Fifty a year, please: one half of a clamp that hangs a spray pipe on its carrying rail, two identical halves to a clamp. The pipe is stainless, 22 mm outside, and its axis is the datum. The rail is a painted steel tube, 25 mm square with 3 mm corners, parallel to the pipe, at the same height and 50 mm ahead. Solenoid valves hang under the pipe, and their tops are 22 mm below the datum. Along the pipe there are 76 mm free between nozzles. Each clamp carries about 35 N when the boom bounces. Glyphosate drips on it, and the pipe must come off for repair without marks on it or on the paint.

The clamp must grip a round and a square tube without scratching either, and resist the spray. Acetal does that. The profile is cut from 20 mm plate, and one hole is drilled.

One M6 bolt between the two tubes closes both seats, so the 6.6 mm hole lies 24 mm ahead of the pipe's axis. About 10 mm of acetal remains toward each tube.

Each half ends 0.5 mm short of the middle plane. The 1 mm gap between the halves makes the bolt press on the tubes, not half on half.

The rail's seat is 26 mm wide. With about 0.1 mm of paint a side, and a tube that may be 0.5 mm over size, the rail can measure 25.7 mm: a seat of exactly 25 mm would jam on it and scrape the paint. The seat's depth is still half of the plain tube, 12.5 mm from the middle plane, so that the bolt presses on the rail.

The half reaches 20 mm from the middle plane, which clears the valves by 2 mm and leaves 9 mm over the pipe and 7.5 mm over the rail. Beyond the tubes it has 7 mm, so it is 87.5 mm long, with its outer corners rounded to 7 mm. The play in the rail's seat takes 0.5 mm of that, and leaves 6.5 mm of acetal ahead of the seat. Turned over, the same piece is the other half.

CAD program (CadQuery, mm):

```python
"""Clamp half. One bolt draws two halves onto both the pipe (on the origin) and the boom rail."""

import cadquery as cq

CLEAR = {3: 3.4, 4: 4.5, 5: 5.5, 6: 6.6, 8: 9, 10: 11}  # clearance holes

PIPE_Y = -647
PIPE_SIZE = (22, 0, 1.5)
BOOM_Y = -597
BOOM_SIZE = (25, 25, 2)
CLAMP_T = 20
CLAMP_H = 20
CLAMP_GAP = 0.5
CLAMP_RIM = 7
CLAMP_PLAY = 0.5  # on each side of the rail, for its paint and tolerance
CLAMP_BOLT_Y = -623

pipe_d = PIPE_SIZE[0]
boom_w, boom_h, boom_wall = BOOM_SIZE
rail, near = BOOM_Y - PIPE_Y, -pipe_d / 2 - CLAMP_RIM

rail_slot = (
    cq.Workplane("XY", origin=(rail, 0, 0))
    .rect(boom_w + 2 * CLAMP_PLAY, boom_h)
    .extrude(CLAMP_T)
    .edges("|Z")
    .fillet(1.5 * boom_wall)
)

part = (
    cq.Workplane("XY", origin=(near, CLAMP_GAP, 0))
    .box(rail + boom_w / 2 + CLAMP_RIM - near, CLAMP_H - CLAMP_GAP, CLAMP_T, centered=False)
    .edges("|Z and >Y")
    .fillet(CLAMP_RIM)
    .cut(cq.Workplane("XY").circle(pipe_d / 2).extrude(CLAMP_T))
    .cut(rail_slot)
    .faces(">Y")
    .workplane(origin=(CLAMP_BOLT_Y - PIPE_Y, CLAMP_H, CLAMP_T / 2))
    .hole(CLEAR[6])
)

result = part
```
